Job: close the front right arm of a small quadcopter from below and hold that corner off the ground. Datum: the arm's hinge axis, x along the arm, z up from the hinge's lower bearing face. The floor is at z = -35.4.

- The arm's channel is open between y = -1.95 and 5.35, from x = 6 to the motor pod. Its underside is at z = 0, falling to -0.9 between x = 22 and 32.
- Motor axis: (76.2, 4.55). The pod ends 9.5 mm beyond it. Two slots there, open below, take walls up to 1.3 mm thick, outer faces 5.87 mm either side of the axis.
- The motor's shelf is at z = 4, with 3.2 mm screw heads under it on a 9 mm circle, at 0° and ±120°.
- A 1 mm tongue at z = 1 to 2 reaches 14.5 mm beyond the motor axis.
- 1.4 mm screws from below at (36, 1), (78.95, 9.3), (78.95, -0.2), into bosses ending at z = 1.4.
- 8 N sideways at the foot. 100,000 a year.

Cover and leg are one ABS moulding, so no joint lies between the foot and the arm's screws. The cover is a 1.15 mm strip that fits inside the channel's walls.

The leg is a six-sided, tapered tube with 1.15 mm walls and a closed sole. It stands at the pod's outer end and is open on top, where the arm's tongue closes it. The core leaves that way.

The hard load is the push at the foot. Toward the body, 8 N x 35 mm = 280 N mm tips the leg. Screws in a thin strip alone would let the leg rock. So its side walls run on through the two slots to a cross wall, and two ribs go from there between the motor's screw heads to heels 0.03 mm under the shelf. They press there with about 280/6.5 = 43 N, 6.5 mm past the two end screws.

Screw heads sink 1.4 mm deep and bear on 0.9 mm.

CAD program (CadQuery, mm):

```python
"""Front right leg."""

import math
import cadquery as cq

WALL, THIN, RIB = 1.2, 1.0, 1.2
LEG_WALL = 1.15
SLIGHT = 0.5
GAP = 0.1  # between pieces that only lie beside each other
SMALL_CLEAR = 1.7
SMALL_SINK = 3.0
PIVOT = (25, -29.5, 35.4)
MOTOR_AT = (76.2, 4.55)
EYE_R = 6.6
BEAM_IN = -3.2
ARM_WALL = 1.25
POD_R = 9.25
POD_END = 9.5
POD_EAR = 6.6
POD_LOW = -0.9
SHELF_Z = 4
LEG_TOP = [(6.4, -5.9), (11.8, -5.9), (15.9, -2.9), (15.9, 2.9), (11.8, 5.9), (6.4, 5.9)]  # about the motor's axis
LEG_SOLE = [(9.4, -5), (11.7, -5), (14.8, -2.6), (14.8, 2.6), (11.7, 5), (9.4, 5)]
LEG_BACK = POD_END + GAP
LEG_WEB = 2.3
LEG_RIM = 4.9
LEG_RIM_OUT = 3
BRACE_BACK, BRACE_ROOT, BRACE_HEEL = 6.5, 2.8, (-3.8, 1.2)  # the front leg's brace, from the motor's axis: its cross wall, and where its ribs start and end
DROP_FROM, DROP_TO = 22, 32  # between these the beam deepens to the pod's underside
COVER_SCREW, POD_SCREW_R, COVER_SEAT, COVER_WEB, COVER_DROP = (36, 1), 5.5, POD_LOW + 1.4, 0.9, 0.03


def lean(height, angle=SLIGHT):
    return height * math.tan(math.radians(angle))


def polar(r, angle, about=(0, 0)):
    return about[0] + r * math.cos(math.radians(angle)), about[1] + r * math.sin(math.radians(angle))


def inward(before, here, after):
    """The mitred unit step to the left of a path."""
    a, b = (here - before).normalized(), (after - here).normalized()
    return cq.Vector(-a.y - b.y, a.x + b.x, 0) * (1 / (1 + a.dot(b)))


def round_corners(face, corners):
    """Fillet a flat face at each (spot, radius)."""
    for spot, radius in corners:
        at = cq.Vector(*spot)
        corner = min(face.Vertices(), key=lambda v: (v.Center() - at).Length)
        face = face.fillet2D(radius, [corner])
    return face


def skin(*sections):
    wires = [cq.Wire.makePolygon(points, close=True) for points in sections]
    return cq.Workplane(obj=cq.Solid.makeLoft(wires, True))


def arm_plan():
    """Eye, beam and motor pod, seen from above."""
    u, v = MOTOR_AT
    touch = math.degrees(math.atan2(POD_EAR, POD_END) + math.acos(POD_R / math.hypot(POD_END, POD_EAR)))
    nook = (math.sqrt(EYE_R ** 2 - BEAM_IN ** 2), BEAM_IN)
    inner = (u - math.sqrt(POD_R ** 2 - (BEAM_IN - v) ** 2), BEAM_IN)
    outer = (u - math.sqrt(POD_R ** 2 - (EYE_R - v) ** 2), EYE_R)
    outline = (
        cq.Workplane("XY")
        .moveTo(0, EYE_R)
        .threePointArc((-EYE_R, 0), nook)
        .lineTo(*inner)
        .radiusArc(polar(POD_R, -touch, (u, v)), -POD_R)
        .lineTo(u + POD_END, v - POD_EAR)
        .lineTo(u + POD_END, v + POD_EAR)
        .lineTo(*polar(POD_R, touch, (u, v)))
        .radiusArc(outer, -POD_R)
        .close()
    )
    return round_corners(cq.Face.makeFromWires(outline.val()), [(nook, 4), (inner, 4), (outer, 9)])


def arm_underside(z, thick=30):
    """A layer that follows the arm's underside."""
    line = [(-40, z), (DROP_FROM, z), (DROP_TO, z + POD_LOW), (130, z + POD_LOW)]
    return (
        cq.Workplane("XZ")
        .polyline([*line, *((x, h + thick) for x, h in reversed(line))])
        .close()
        .extrude(50, both=True)
    )


def leg_outline(z, inset=0.0):
    """The leg's section at the level z. Its sole stands on the floor."""
    u, v = MOTOR_AT
    share = (LEG_RIM - z) / (LEG_RIM + PIVOT[2])
    points = [cq.Vector(u + a + (c - a) * share, v + b + (d - b) * share, z) for (a, b), (c, d) in zip(LEG_TOP, LEG_SOLE)]
    trios = zip([points[-1], *points], points, [*points[1:], points[0]])
    return [p + inward(o, p, q) * inset for o, p, q in trios]


def leg_hollow():
    return skin(leg_outline(WALL - PIVOT[2], LEG_WALL), leg_outline(LEG_RIM + 1, LEG_WALL))


def under_leg_rim():
    u = MOTOR_AT[0]
    return (
        cq.Workplane("XZ")
        .polyline([(u + 5, -40), (u + 20, -40), (u + 20, LEG_RIM_OUT - 1.3), (u + LEG_BACK, LEG_RIM), (u + 5, LEG_RIM)])
        .close()
        .extrude(30, both=True)
    )


def pod_room():
    """What the pod takes of the leg's top."""
    u, v = MOTOR_AT
    top = LEG_RIM + 1
    grow = 2 * lean(top - POD_LOW)
    downward = cq.Plane(origin=(u + (5.5 + LEG_BACK) / 2, v, top), xDir=(1, 0, 0), normal=(0, 0, -1))
    return (
        cq.Workplane(downward)
        .rect(LEG_BACK - 5.5 + grow, 16 + grow)
        .extrude(top - POD_LOW + COVER_DROP, taper=SLIGHT)
    )


def leg_brace():
    """The long front leg's side walls run on into the pod."""
    root, (heel, apart) = POD_LOW - COVER_DROP, BRACE_HEEL
    half_width = max(p.y for p in leg_outline(root)) - MOTOR_AT[1]
    half = [(POD_END + 1, half_width, 0), (BRACE_BACK, half_width, 0.5), (BRACE_BACK, BRACE_ROOT + RIB / 2, 1.5),
            (heel, apart + RIB / 2, 0.4), (heel, apart - RIB / 2, 0.4), (BRACE_BACK, BRACE_ROOT - RIB / 2, 1)]
    points = [*half, *((x, -y, r) for x, y, r in reversed(half))]
    outline = cq.Workplane("XY").polyline([(x, y) for x, y, r in points]).close()
    face = round_corners(cq.Face.makeFromWires(outline.val()), [((x, y), r) for x, y, r in points if r])
    return (
        cq.Workplane(obj=face)
        .extrude(SHELF_Z - COVER_DROP - root, taper=SLIGHT)
        .translate((*MOTOR_AT, root))
    )


def cover_strip():
    return (
        cq.Workplane("XY")
        .add(arm_plan().outerWire())
        .toPending()
        .offset2D(-(ARM_WALL + GAP + 0.04), "intersection")
        .extrude(5)
        .translate((0, 0, -2))
        .cut(cq.Workplane("XY").box(2 * (EYE_R - 0.2), 4 * EYE_R, 20))
        .intersect(arm_underside(-COVER_DROP, LEG_WALL))
    )


def pod_web():
    """The web between pod and leg."""
    low = POD_LOW - LEG_WEB
    x = min(p.x for p in leg_outline(low))
    return (
        cq.Workplane("XZ", origin=(0, MOTOR_AT[1], 0))
        .moveTo(x - LEG_WEB, POD_LOW - COVER_DROP)
        .lineTo(x - LEG_WEB, POD_LOW + 0.5)
        .lineTo(x + 0.5, POD_LOW + 0.5)
        .lineTo(x + 0.5, low)
        .lineTo(x + 0.05, low)
        .radiusArc((x - LEG_WEB, POD_LOW - COVER_DROP), -1.2 * LEG_WEB)
        .close()
        .extrude(5.2, both=True)
    )


def pins(points, root, tip, d):
    """Bosses, or the cores of holes."""
    return cq.Workplane("XY", origin=(0, 0, root)).pushPoints(points).circle(d / 2).extrude(tip - root)


def arm_cover():
    """The strip that closes the channel from below, in one with the leg or foot, on which the pod stands."""
    cover_screws = [COVER_SCREW, *(polar(POD_SCREW_R, a, MOTOR_AT) for a in (60, -60))]
    boss_top = COVER_SEAT + COVER_WEB
    return (
        skin(leg_outline(-PIVOT[2]), leg_outline(LEG_RIM + 0.5))
        .intersect(under_leg_rim())
        .cut(pod_room())
        .union(cover_strip())
        .union(pod_web())
        .union(leg_brace())
        .cut(leg_hollow())
        .union(pins(cover_screws, POD_LOW + THIN / 2, boss_top, SMALL_SINK + 1.9))
        .cut(pins(cover_screws, POD_LOW - 0.5, COVER_SEAT, SMALL_SINK))
        .cut(pins(cover_screws, COVER_SEAT - 0.2, boss_top + 0.01, SMALL_CLEAR))
    )


result = arm_cover()
```
